This piece joins a fire nozzle to its coupling and holds the nozzle's central stem in the stream. Distances run forward from the gasket face.

- Gasket: 76 mm outside, 64 mm inside.
- Coupling nut: must turn freely. Its lip has a 68.3 mm bore and lies between 4 and 8 mm. What sits behind the lip goes in from the rear, through the nut's G 2½ thread, which is 72.2 mm across its crests.
- Barrel: M68 × 1.5 internal thread from 8.3 to 22 mm, then a 65.1 mm bore from 24.5 mm to a ledge at 32 mm. Seal it there with a 61 × 2 mm O-ring.
- Stem: M10 × 1.5, 20 mm long, with a 14 mm shoulder at 32 mm.
- At 16 bar the stem pulls forward with up to 4.2 kN, and stem and barrel together with up to 5.3 kN.
- Flow is 1,900 L/min of pond water, with 6.35 mm stones. Keep it below 20 m/s.
- 300 a year.

The stem's pull must cross the stream without choking it. A three-armed web inside a short sleeve does that in one piece. It is turned from 6061, with three windows milled through and a hard coat against grit.

The arms are 5 mm wide but 24 mm deep along the stream. Each carries 1.4 kN over 19 mm. Even as a plain cantilever that is 1,400 × 19/480 = 55 MPa. An 18 mm hub takes the M10 thread and the stem's shoulder. The windows leave about 1,870 mm², so the water runs at 17 m/s, and stones pass easily.

A 72 mm flange, 4 mm thick, sits behind the nut's lip and bears the 5.3 kN at about 13 MPa. The rear bore narrows smoothly from 62 to 56 mm. In front come the M68 thread and a 65 mm nose with the O-ring groove, which ends against the barrel's ledge.

CAD program (CadQuery, mm):

```python
"""Web sleeve. z runs forward along the stream; the gasket face lies at z = 123."""

import math
import cadquery as cq

NUT_LIP = 127
NUT_FRONT = 131
WEB_BACK, WEB_FRONT, WEB_THREAD, WEB_BORE, WEB_ARM, WEB_HUB = 123, 155, 68, 56, 5, 18


def groove(d, floor, middle, width):
    """Four points of a half section."""
    return [(d, middle - width / 2), (floor, middle - width / 2), (floor, middle + width / 2), (d, middle + width / 2)]


WEB_NOSE, WEB_START, WEB_SEAL = 65, WEB_BACK + 8, WEB_FRONT - 5
THREAD_START = WEB_FRONT - 10


def web_window():
    def corner(d, side):
        a = math.radians(60) - math.asin(WEB_ARM / d)
        return (d / 2 * math.cos(a), side * d / 2 * math.sin(a))

    return (
        cq.Workplane("XY", origin=(0, 0, WEB_BACK))
        .moveTo(*corner(WEB_HUB, -1))
        .lineTo(*corner(WEB_BORE, -1))
        .threePointArc((WEB_BORE / 2, 0), corner(WEB_BORE, 1))
        .lineTo(*corner(WEB_HUB, 1))
        .threePointArc((WEB_HUB / 2, 0), corner(WEB_HUB, -1))
        .close()
        .extrude(WEB_FRONT - WEB_BACK)
        .edges("|Z")
        .fillet(4.5)
    )


# half section as (diameter, height)
section = [
    (WEB_BORE + 6, WEB_BACK),
    (72 - 1, WEB_BACK),
    (72, WEB_BACK + 0.5),
    (72, NUT_LIP),
    (WEB_THREAD, NUT_LIP),
    *groove(WEB_THREAD, WEB_THREAD - 2.3, NUT_FRONT + 1.5, 3),
    (WEB_THREAD, THREAD_START - 1),
    (WEB_THREAD - 2, THREAD_START),
    (WEB_NOSE, THREAD_START),
    *groove(WEB_NOSE, 61.8, WEB_SEAL, 2.7),
    (WEB_NOSE, WEB_FRONT - 0.5),
    (WEB_NOSE - 1, WEB_FRONT),
    (10, WEB_FRONT),
    (10, WEB_START),
    (WEB_BORE, WEB_START),
]

part = (
    cq.Workplane("XZ")
    .polyline([(d / 2, z) for d, z in section])
    .close()
    .revolve(360, (0, 0, 0), (0, 1, 0))
)
window = web_window()
for angle in (0, 120, 240):
    part = part.cut(window.rotate((0, 0, 0), (0, 0, 1), angle))

result = part
```
